- Holds the fixed end of a linear actuator in front of an upright stainless mast, in an ice cream dispenser.
- Mast: 10 mm thick, with a 9 mm hole for an M8 screw from behind.
- Actuator: its eye is 20 mm wide and 20 mm across, with a 6.4 mm hole that runs front to back. The middle of the eye must lie 70 mm ahead of the mast's front face.
- Load: 300 N up or down at the eye, at every opening and closing of the valve.
- Environment: splashes of ice cream and daily wiping, above open food.
- 200 a year.

Half the eye's width is 10 mm, so the post must be 60 mm long to put its middle 70 mm ahead. That makes it a short cantilever, with 300 N × 70 mm = 21 N m at its foot.

Round stainless bar of 20 mm suits this. At the foot, where the M8 thread hollows it out, the stress is about 27 MPa. The diameter matters more for the joint: the foot tips over an edge 9.5 mm from the screw's axis, which pulls on the screw with 2.2 kN. An M8 screw holds that easily when tight. A thinner post would raise the pull.

The tip is as wide as the eye and gives it a full face to bear on. It has an M6 thread, 20 mm deep; the foot's M8 thread is 22 mm deep. Both ends are faced and chamfered 0.5 mm. The plain cylinder has no corner along its length for ice cream to collect in, but the chamfers leave a groove of 0.5 mm against the mast and another against the eye. A cloth doesn't reach into these, so both must be filled with food-grade silicone when the post is fitted.

The model, in build123d:

```python
"""Actuator post, drawn upright: its foot lies at z = 0, on the mast's front face, and z points ahead."""

from build123d import *

VALVE_AHEAD = 70
UP = (0, 0, 1)
DOWN = (0, 0, -1)
LEFT = (-1, 0, 0)
RIGHT = (1, 0, 0)
REAR = (0, 1, 0)
CUT = Mode.SUBTRACT
UNDER = (Align.CENTER, Align.CENTER, Align.MAX)


def at(point, up=UP, along=None):
    """A place: local z along up, local x along along."""
    return Location(Plane(origin=point, x_dir=along or (REAR if up in (LEFT, RIGHT) else RIGHT), z_dir=up))


def holes(d, points, depth, up=UP, sink=0):
    """Holes with their mouths at the points, on a face that looks along up."""
    with Locations(*[at(p, up) for p in points]):
        Cylinder(d / 2, depth, align=UNDER, mode=CUT)
        if sink:
            Cone(d / 2, sink / 2, (sink - d) / 2, align=UNDER, mode=CUT)


def outline(points, plane=Plane.XY):
    with BuildSketch(plane) as sketch:
        with BuildLine():
            Polyline(*points, close=True)
        make_face()
    return sketch.sketch


def turned(outside, inside=None):
    """Revolves about z; both lines are (radius, z) and run from the low end to the high end."""
    inside = inside or [(0, outside[0][1]), (0, outside[-1][1])]
    revolve(outline([*outside, *inside[::-1]], Plane.XZ), Axis.Z)


POST_L, POST_FOOT, POST_TIP = VALVE_AHEAD - 10, (8, 22), (6, 20)  # threads and their depths
POST_OUTSIDE = [(9.5, 0), (10, 0.5), (10, POST_L - 0.5), (9.5, POST_L)]

with BuildPart() as post:
    turned(POST_OUTSIDE)
    holes(POST_FOOT[0], [(0, 0, 0)], POST_FOOT[1], DOWN)
    holes(POST_TIP[0], [(0, 0, POST_L)], POST_TIP[1])

result = post.part
```
